A vertical slide in a wet bench is bolted through the plastic deck to a steel plate below. Four steel spacer tubes, 14 mm outside, pass through the deck and take the whole clamping force. Their holes would let spilt liquid down on to the frame. I need a piece that stops this.

Datum is the slide's axis on the deck's top face. The spacers stand at x = ±20, y = ±48 and end 20 mm above the deck, where the slide's base of 60 by 120 mm rests on them. The deck is polypropylene and floods up to 20 mm deep before it runs over. A back wall stands at x = -60 and a tank flange begins at x = 110. Hot water and drips of chemicals reach the area. Six a year.

The holes must lie behind a wall as high as the flood level, so the piece is a raised island round the spacers. It is a solid polypropylene block, welded to the deck along its foot, which makes the seal without a gasket.

Its height is 20 mm, the flood level. Under the slide's base its top is routed down to 19 mm, 1 mm below the spacers' ends, since the bolts must squeeze steel and not plastic. Deck and block are sheet, whose thickness strays by some tenths of a millimetre: if a flat top came out thick, the base would stand on plastic and the bolts would work loose. The recess is routed to its height above the block's foot, so only the deck's stray is left, and the 1 mm covers that. It is 64 by 124 mm, 2 mm clear of the base all round. The rim round it keeps the full 20 mm, and is 8 mm wide at the sides and 3 mm at the ends.

The rim alone doesn't keep the holes dry. To run over, the water must stand a little higher than 20 mm; without a seal it would creep under the base and down the 0.1 mm gaps round the spacers, and drips from the slide would go the same way. So a 3 mm bead of butyl sealant is laid round each spacer, clear of its end, before the slide is bolted down. The base squeezes it to about 1 mm, and it closes the gap. What gathers in the recess stands there up to 1 mm deep, until it dries or is wiped up.

The block is 80 by 130 mm with 6 mm corners. It reaches past the slide's base on all sides, leaves at least 9 mm of material round every hole, and keeps 20 mm from the back wall for the welding tool. The four holes are 14.2 mm, just enough to slip over the spacers.

Routing from sheet gives outline, recess and holes in one set-up, right for six a year.

The part in OpenSCAD (millimetres):

```openscad
// Dryer foot. A kerb round the spacers that keeps the deck's wet from the frame.

$fn = 96;

ROUT_R = 6;  // radius of the block's four upright corners
PLAY = 0.2;
DRYER_FOOT_T = 20;
DRYER_FOOT_W = 80;
DRYER_SCREWS = [for (x = [-20, 20], y = [-48, 48]) [x, y]];
DRYER_SPACER_D = 14;
DRYER_PLATE_W = 130;
// keeps the slide's base off the plastic; a bead of butyl round each spacer seals it
RECESS_W = 64;
RECESS_L = 124;
RECESS_DEEP = 1;
RECESS_R = 3;
eps = 0.01;

module rounded_rectangle(w, l, r) {
    offset(r = r)
        square([w - 2 * r, l - 2 * r], center = true);
}

// Round holes.
module holes(d, points) {
    for (p = points)
        translate(p)
            circle(d = d);
}

difference() {
    linear_extrude(height = DRYER_FOOT_T)
        difference() {
            rounded_rectangle(DRYER_FOOT_W, DRYER_PLATE_W, ROUT_R);
            holes(DRYER_SPACER_D + PLAY, DRYER_SCREWS);
        }
    translate([0, 0, DRYER_FOOT_T - RECESS_DEEP])
        linear_extrude(height = RECESS_DEEP + eps)
            rounded_rectangle(RECESS_W, RECESS_L, RECESS_R);
}
```
